This rod passes right through a small double-acting air cylinder and carries the load at its front tip, the datum. The load needs an ISO 6432 end, M6 and 16 mm long, with a hold for a spanner behind it. Bushes of 6 mm bore and lip seals run on the stretch from 21 to 192 mm. The piston's pieces slide on over the ends and push either way with 260 N at proof pressure, through ring-shaped tips that end at 79.2 and 133.2 mm. At the rear, an M6 stop sleeve and its lock nut grip between 198.2 and 212.4 mm and must be able to move back another 10 mm. Nuts are tightened to 4 N m. There is coolant mist, and 20,000 rods are needed a year.

One piece of cold-drawn 304 resists the mist and has no joint for nut torque to loosen. It is 222.4 mm long, which lets the lock nut go back 10 mm and end flush.

The running stretch is ground to 5.96 mm, for 0.04 mm of play in the bushes. Cones 1.3 mm long at both ends of it lead the seal lips on.

Two grooves with a 5 mm root take the piston's thrust on square walls. Each wall has 8.3 mm², so 260 N gives 31 MPa. Their other sides slope over 2 mm, to receive a swaged tip.

Both threads end in reliefs of 4.7 mm, the weakest sections. There 4 N m makes 196 MPa in shear, against about 290 at yield for 500 MPa bar. Behind the front thread, flats 5 mm across take the spanner.

The part in build123d (millimetres):

```python
"""Piston rod."""

from build123d import *

BORE, STROKE, ADJUST = 16, 40, 10
OVERTRAVEL = 0.4  # at each end, for a stroke of +1/0
SHOULDERS = 56.4 + STROKE
CAP_L = 12.5
NOSE_L = 17
SPIGOT_L = 7.7
BUMPER_PROUD = 1
CUSHION_L = 20.4
CUSHION_LEAD = 2
ROD_D = 6
ROD_END = 16
ROD_THREAD = 14.5
ROD_CH = 0.7
ROD_OUT, ROD_AF, ROD_FLAT_L, ROD_FLAT_CH = 21, 5, 3.5, 0.5
ROD_PLAY, REAR_THREAD, RELIEF_D = 0.04, 26, 4.7
ROD_LEAD, ROD_STEP_D = 1.3, 5.4  # cones that lead the seal lips on
SWAGE_D = 5  # root of the grooves that take the cushion sleeves' tips
CAP_END = CAP_L + SPIGOT_L
PISTON_L = SHOULDERS - 2 * (CAP_END + BUMPER_PROUD + OVERTRAVEL) - STROKE
STACK_L = PISTON_L + 2 * CUSHION_L
STACK_Z = ROD_OUT + NOSE_L + CAP_END + BUMPER_PROUD + OVERTRAVEL + STROKE - CUSHION_L
ROD_L = 2 * (ROD_OUT + NOSE_L) + SHOULDERS + STROKE + ADJUST
GROUND_D = ROD_D - ROD_PLAY
RELIEF_W = ROD_END - ROD_THREAD
FLAT_END = ROD_END + ROD_FLAT_L


def section(*corners):
    """Half section of a round piece, from (diameter, z) corners."""
    with BuildSketch(Plane.XZ) as sketch:
        with BuildLine():
            Polyline([(d / 2, z) for d, z in corners], close=True)
        make_face()
    return sketch.sketch


def band(inner, outer, z, width):
    """Half section of a plain ring or groove."""
    return section((inner, z), (outer, z), (outer, z + width), (inner, z + width))


rear = ROD_L - REAR_THREAD - RELIEF_W
with BuildPart() as rod:
    revolve(section(
        (0, 0), (ROD_D - 2 * ROD_CH, 0), (ROD_D, ROD_CH), (ROD_D, ROD_THREAD),
        (ROD_STEP_D, ROD_END), (GROUND_D, ROD_END + ROD_FLAT_CH), (GROUND_D, FLAT_END - ROD_FLAT_CH),
        (ROD_AF, FLAT_END), (GROUND_D, FLAT_END + ROD_LEAD), (GROUND_D, rear - ROD_LEAD), (ROD_AF, rear),
        (ROD_D, rear + RELIEF_W), (ROD_D, ROD_L - ROD_CH), (ROD_D - 2 * ROD_CH, ROD_L), (0, ROD_L)))
    for z in (ROD_THREAD, rear):  # thread reliefs
        revolve(band(RELIEF_D, BORE, z, RELIEF_W), mode=Mode.SUBTRACT)
    for z, ramp in ((STACK_Z, CUSHION_LEAD), (STACK_Z + STACK_L, -CUSHION_LEAD)):  # their square walls take the piston's thrust
        revolve(section((SWAGE_D, z), (ROD_D, z), (ROD_D, z + ramp)), mode=Mode.SUBTRACT)
    with BuildSketch(Plane.XY.offset(ROD_END)):  # spanner flats
        Circle(ROD_D)
        Rectangle(ROD_AF, ROD_AF, mode=Mode.SUBTRACT)
    extrude(amount=ROD_FLAT_L, mode=Mode.SUBTRACT)

result = rod.part
```
